In a pressed power semiconductor stack, something must keep the parts on one axis while they are laid up loose and clamped. Heights count from the chip's top face. The chip is 30 mm across and 2 mm thick with a 0.5 mm bevel on its upper edge; on it lie a metal disc and a copper block, both 25 mm across, up to 5 mm, where a wide copper strap crosses. Round the chip, a frame offers a round nest 34.4 mm across that ends 0.6 mm up. An insulated lead 1 mm thick leaves the block sideways between 1 and 2.8 mm. The part may carry none of the clamp's 5.7 kN, lives at up to 125 °C in gel, and is needed 60,000 times a year.

Two diameters have to share one axis, so this is a stepped ring. I mould it in glass-filled PPS, which stands 125 °C and insulates.

The lower skirt is 34 mm outside, to suit the frame's nest, and has 0.15 mm of play round the chip. It reaches 1.3 mm down, past the 0.5 mm bevel, so 0.8 mm of it guides the chip's straight edge. It stops 0.7 mm above the chip's underside and can't rest on whatever lies below.

The upper collar is 1 mm thick and guides disc and block together. Its bore has 0.15 mm of play at the top and slightly more at the root, from the draft. It ends at 4.6 mm, 0.4 mm short of the strap, so the clamp force stays in the metal.

A slot about 3 mm wide, open at the top, lets the lead out. It starts 1 mm up, level with the lead's exit, and leaves the flange below it whole.

CAD program (FreeCAD, mm):

```python
"""Centring ring. Its skirt sits in the frame and goes round the chip, its collar round cathode disc and block."""

from math import radians, tan

import FreeCAD as App
import Part
from FreeCAD import Vector

DRAFT = 1
LEAN = tan(radians(DRAFT))
CERAMIC_D = 34
CHIP_D = 30
BLOCK_D = 25
LEAD_W = 1.6
RING_WALL, RING_PLAY, RING_SKIRT, RING_H = 1, 0.15, 1.3, 4.6  # ends short of the upper strap, so it takes no clamp load


def drafted(x0, x1, width, start, end, draft=DRAFT):
    """A strip drawn from one height to another, narrowing by the mould's draft."""
    inset = abs(end - start) * tan(radians(draft))
    return Part.makeLoft([span(x0, x1, width, start), span(x0 + inset, x1 - inset, width - 2 * inset, end)], True, True)


def span(x0, x1, width, z):
    y = width / 2
    return Part.makePolygon([Vector(x0, -y, z), Vector(x1, -y, z), Vector(x1, y, z), Vector(x0, y, z), Vector(x0, -y, z)])


skirt, collar = CHIP_D / 2 + RING_PLAY, BLOCK_D / 2 + RING_PLAY
root = collar + RING_H * LEAN
points = [(root, 0), (skirt, 0), (skirt, -RING_SKIRT), (CERAMIC_D / 2, -RING_SKIRT), (CERAMIC_D / 2, RING_WALL),
          (root + RING_WALL, RING_WALL), (collar + RING_WALL, RING_H), (collar, RING_H), (root, 0)]
profile = Part.Face(Part.makePolygon([Vector(x, 0, z) for x, z in points]))
ring = profile.revolve(Vector(0, 0, 0), Vector(0, 0, 1), 360)
ring = ring.cut(drafted(0, CHIP_D, 2 * LEAD_W, RING_H, RING_WALL))

result = ring
Part.show(result)
```
